On an exercise bike a link pushes and pulls the foot of each handlebar. The link ends in a fork round a bearing, and this part is the fork's inner side. The datum is the fork's pivot axis; the link runs backward from it.

- Pivot: an M8 screw, with a lock nut 13 mm across bearing on this part.
- The link is a flat steel bar 44 mm wide, ending 38 mm behind the axis. This part lies against its inner face.
- Three M6 countersunk screws come through the fork's outer side and the link, and must be held here. They are 77 mm behind the axis on the centre line, and 56 mm behind it at 11.5 mm either side.
- Two 15 mm washers on the handlebar stand level with this part, centred 25.2 mm from the axis on the side away from the link.
- Load: 1,980 N push or pull, shared equally by the fork's two sides, reversing each pedal turn.
- 6,000 a year.

The part carries half of 1,980 N from one pivot hole to three screws, all in one plane, so it is a flat laser-cut plate in mild steel, painted.

At 6.35 mm thick it gives the M6 screws just over one diameter of thread, so no nuts are needed on the inner side. Strength follows easily: across the 8.2 mm pivot hole, 990 N acts on 138 mm², about 7 MPa.

The washers decide the front end. Their nearest edge is 25.2 - 7.5 = 17.7 mm from the axis, so the tip has a 15 mm radius and clears them by 2.7 mm, while still giving the lock nut a full seat. Behind the washers' reach the plate widens to the link's 44 mm to take the pair of screws. It then narrows to a blunt point round the single rear screw. The holes are drilled and tapped in a jig, to line up with the link and outer side.

The model, in OpenSCAD:

```openscad
/*
Link cheek.

The origin is on the axis at the link's rear end. X points forward, and the fork's pivot axis is at X = LINK_L.
*/

$fn = 96;

PLATE_6 = 6.35;
M8_FIT = 8.2;
LINK_L = 412;
LINK_W = 44;
FORK_STEP = 369;
FORK_SCREWS = [[335, 0], [356, 11.5], [356, -11.5]];

eps = 0.01;

// Points on an arc about c, from angle a0 to a1.
function arc(c, r, a0, a1) =
    let (n = ceil($fn * (a1 - a0) / 360))
    [for (i = [0 : n]) let (a = a0 + (a1 - a0) * i / n) c + r * [cos(a), sin(a)]];

// Rounds the corner p between two edges whose outward normals are at a0 and a1.
function fillet(p, r, a0, a1) =
    let (mid = (a0 + a1) / 2, d = r / cos((a1 - a0) / 2))
    arc(p - d * [cos(mid), sin(mid)], r, a0, a1);

// A plate that is pointed at the back and round about the pivot.
module fork_plate(tip, thickness) {
    slant = atan2(LINK_W / 2 - 6, 348 - 322);

    linear_extrude(thickness)
        polygon(concat(
            fillet([322, -6], 9, 180, 270 - slant),
            fillet([348, -LINK_W / 2], 9, 270 - slant, 270),
            [[FORK_STEP, -LINK_W / 2], [FORK_STEP + 15, -tip]],
            arc([LINK_L, 0], tip, -90, 90),
            [[FORK_STEP + 15, tip], [FORK_STEP, LINK_W / 2]],
            fillet([348, LINK_W / 2], 9, 90, 90 + slant),
            fillet([322, 6], 9, 90 + slant, 180)
        ));
}

module hole(d, thickness) {
    translate([0, 0, -eps])
        cylinder(d = d, h = thickness + 2 * eps);
}

module cheek() {
    difference() {
        fork_plate(15, PLATE_6);

        translate([LINK_L, 0])
            hole(M8_FIT, PLATE_6);

        for (p = FORK_SCREWS)
            translate(p)
                hole(6, PLATE_6);
    }
}

cheek();
```
